The housing of a quarter-turn air actuator (3,000 a year) guides two opposed 75 mm pistons at up to 8 bar; their O-ring grooves end 35.2 mm from the upright shaft's axis and travel 34.8 mm outward, and one port feeds the room between them, the other both outer ends. Heights count from the bore's axis: the shaft runs in a 32 mm split ring near the bottom, with a 2 mm O-ring just above it in the same bore, and a 24.95 mm bush from 28 to 45.8, then leaves the deck at 52 as a 19.9 mm journal with a 2 mm O-ring, while two M8 stop screws come from the back at 23.5, 17 mm either side of it. It mates with ISO 5211 F05 and F07 flanges and a 35 mm centring ring at -50.5, M5 at 80 x 30 on the deck, a NAMUR pattern (two G1/4, 24 apart, M5 at 32 x 24) centred at -21 on the back, and end caps with M6 at 61 x 70.

Nearly everything here follows one section along the bore, so I extrude it in 6063-T6, with the deck, the raised sole, the port pad and a 5 mm air gallery in the profile. It is sawn to length, machined, honed and hard anodised for the sliding seals.

The length is 144 mm. At full travel the O-ring grooves end at 70 mm, just where the 2 mm lead-in of each mouth begins. The plain cylinder wall is 4.5 mm at its thinnest, and at 8 bar it sees 0.8 × 37.5 / 4.5 = 7 MPa.

From the ports, one 4 mm passage breaks into the bore and the other into the gallery, which carries air to both ends. The top hole is 20.3 mm, 0.2 mm clear of the journal all round, so the bush takes the load. A 15° cone below it lets the O-ring enter from inside. The stop screws' holes open in cones that take sealing rings.

CAD program (CadQuery, mm):

```python
"""Housing."""

from math import cos, radians, sin, tan
import cadquery as cq

EDGE, SINK = 0.3, 0.5  # chamfers on cut edges, and in the mouths of open tapped holes
PLAY = 0.05
G14 = 13.16
F05, F07, RECESS_D, RECESS = 50, 70, 35, 3  # ISO 5211
BORE, HALF, BULGE_R = 75, 72, 42
FRONT, BACK, BOTTOM, SHOULDER, TOP, DECK = -37, 42, -48, 43.5, 52, 24
MOUTH_R, MOUTH_L = 38.25, 2  # lead-in for the pistons' O-rings
SOLE, SOLE_HALF = BOTTOM - 2.5, 32  # raised ISO 5211 face
PORT_PAD, PORT_XS, PORT_Z, PORT_DEPTH = 57, (12, -12), -21, 15  # NAMUR pad, ports A and B
PASSAGES, PASSAGE_D = [(PORT_XS[0], PORT_Z + 3.5, 30), (PORT_XS[1], PORT_Z - 3.5, 36)], 4  # x, z and end: A to the bore, B to the gallery
PAD_SCREWS = [(x, PORT_Z + z) for x in PORT_XS for z in (-16, 16)]
DECK_X, DECK_Y = 40, 15  # VDI/VDE 3845: M5 at 80 x 30
CAP_SCREWS = [(y, z) for y in (-30.5, 30.5) for z in (-35, 35)]
GALLERY, GALLERY_D = (36, -25.5), 5  # carries port B's air to both ends
LOW_BORE, JOURNAL_D, LAND_GAP, LEAD_IN = 32, 20, 0.2, 0.6  # the steel stays LAND_GAP off the aluminium
TOP_BORE = JOURNAL_D - 2 * PLAY + 2 * LAND_GAP
CAM_Z = 19
CAM_T = 9
BEARING_D = 25
BEARING_TOP = 46
TOP_LEAD, TOP_LEAD_ANGLE = 2, 15  # ISO 3601-2 lead-in for the upper O-ring
TOP_MOUTH = TOP_BORE + 2 * TOP_LEAD * tan(radians(TOP_LEAD_ANGLE))
STOP_X = 17
STOP_Y = 12
STOP_Z = CAM_Z + CAM_T / 2
STOP_SEAL = 12.2


def polar(r, angle):
    return r * cos(radians(angle)), r * sin(radians(angle))


def circle_of(d, n=4):
    """Holes on a circle, straddling the centre lines."""
    return [polar(d / 2, 360 * (k + 0.5) / n) for k in range(n)]


def turned_at(points, at, plane, origin):
    """The same turned feature, as (radius, depth) points, at several places on a plane."""
    feature = cq.Workplane("XZ").polyline(points).close().revolve(360, (0, 0, 0), (0, 1, 0)).val()
    return cq.Workplane(plane, origin=origin).pushPoints(at).eachpoint(lambda loc: feature.moved(loc), True)


def drilled(d, depth, at, plane, origin, tap, sink=0):
    """Blind holes along the plane's normal, with the drill's point; tap is the thread's diameter and depth."""
    r = tap[0] / 2
    mouth = [(r + sink, 0), (r, sink)] if sink else [(r, 0)]
    points = [(0, 0), *mouth, (r, tap[1]), (d / 2, tap[1]), (d / 2, depth), (0, depth + 0.3 * d)]
    return turned_at(points, at, plane, origin)


# y toward the back, z up; a third number rounds that corner
outline = [
    (FRONT, BOTTOM, 1.5),
    (-SOLE_HALF - 2, BOTTOM),
    (-SOLE_HALF, SOLE, 1),
    (SOLE_HALF, SOLE, 1),
    (SOLE_HALF + 2, BOTTOM),
    (BACK - 3, BOTTOM, 1.5),
    (BACK, -42, 1.5),
    (PORT_PAD, -42, 1.5),
    (PORT_PAD, 0, 1.5),
    (BACK, 10, 3),
    (BACK, SHOULDER, 4),
    (DECK + 1, SHOULDER, 3),
    (DECK, TOP, 3),
    (-DECK, TOP, 3),
    (-DECK - 1, SHOULDER, 3),
    (FRONT, SHOULDER, 4),
]
end = cq.Workplane("YZ", origin=(-HALF, 0, 0))
housing = end.polyline([p[:2] for p in outline]).close().extrude(2 * HALF)
for y, z, r in (p for p in outline if len(p) == 3):
    housing = housing.edges("|X").edges(cq.selectors.NearestToPointSelector((0, y, z))).fillet(r)

housing = (
    housing.union(cq.Workplane("YZ", origin=(-HALF, 0, 0)).circle(BULGE_R).extrude(2 * HALF))
    .edges("|X")
    .edges(cq.selectors.BoxSelector((-1, FRONT - 0.1, -25), (1, FRONT + 0.1, 25)))
    .fillet(8)
)
housing = housing.faces("<X or >X").edges().chamfer(EDGE)

gallery = cq.Workplane("YZ", origin=(-HALF, 0, 0)).center(*GALLERY).circle(GALLERY_D / 2).extrude(2 * HALF)
bore = (
    cq.Workplane("XY")
    .polyline([
        (-HALF, 0),
        (-HALF, MOUTH_R),
        (MOUTH_L - HALF, BORE / 2),
        (HALF - MOUTH_L, BORE / 2),
        (HALF, MOUTH_R),
        (HALF, 0),
    ])
    .close()
    .revolve(360, (0, 0, 0), (1, 0, 0))
)
cap_holes = drilled(5, 18.5, CAP_SCREWS, "YZ", (-HALF, 0, 0), (6, 16.5))
housing = housing.cut(gallery).cut(bore).cut(cap_holes).cut(cap_holes.rotate((0, 0, 0), (0, 0, 1), 180))

pinion_bore = (
    cq.Workplane("XZ")
    .polyline([
        (0, SOLE),
        (RECESS_D / 2, SOLE),
        (RECESS_D / 2, SOLE + RECESS),
        (LOW_BORE / 2 + LEAD_IN, SOLE + RECESS),  # lead-in for the shaft's lower O-ring
        (LOW_BORE / 2, SOLE + RECESS + LEAD_IN / tan(radians(30))),
        (LOW_BORE / 2, 0),
        (BEARING_D / 2, 0),
        (BEARING_D / 2, BEARING_TOP),
        (TOP_MOUTH / 2, BEARING_TOP),
        (TOP_BORE / 2, BEARING_TOP + TOP_LEAD),
        (TOP_BORE / 2, TOP),
        (0, TOP),
    ])
    .close()
    .revolve(360, (0, 0, 0), (0, 1, 0))
)
housing = housing.cut(pinion_bore)

sole, pad = (0, 0, SOLE), (0, PORT_PAD, 0)
f05_hole = [(0, 0), (3, 0), (3, 11.5), (2.5, 11.5), (2.5, 13), (0, 13)]
housing = housing.cut(turned_at(f05_hole, circle_of(F05), "XY", sole))
housing = housing.cut(drilled(6.8, 15, circle_of(F07), "XY", sole, (8, 13), SINK))

deck_screws = [(y, x) for x in (-DECK_X, DECK_X) for y in (-DECK_Y, DECK_Y)]
housing = housing.cut(drilled(4.2, 12, deck_screws, "YX", (0, 0, TOP), (5, 10.5)))

housing = housing.cut(drilled(4.2, 12, PAD_SCREWS, "XZ", pad, (5, 10.5), SINK))
port = [(0, 0), (G14 / 2, 0), (G14 / 2, 12.5), (11.8 / 2, 12.5), (11.8 / 2, PORT_DEPTH), (0, PORT_DEPTH)]
housing = housing.cut(turned_at(port, [(x, PORT_Z) for x in PORT_XS], "XZ", pad))
for x, z, end_y in PASSAGES:
    housing = housing.cut(
        cq.Workplane("XZ", origin=pad).center(x, z).circle(PASSAGE_D / 2).extrude(PORT_PAD - end_y)
    )

stops = [(x, STOP_Z) for x in (-STOP_X, STOP_X)]
stop_hole = [(0, 0), (STOP_SEAL / 2, 0), (4, STOP_SEAL / 2 - 4), (4, BACK - STOP_Y), (0, BACK - STOP_Y)]
housing = housing.cut(turned_at(stop_hole, stops, "XZ", (0, BACK, 0)))

result = housing
```
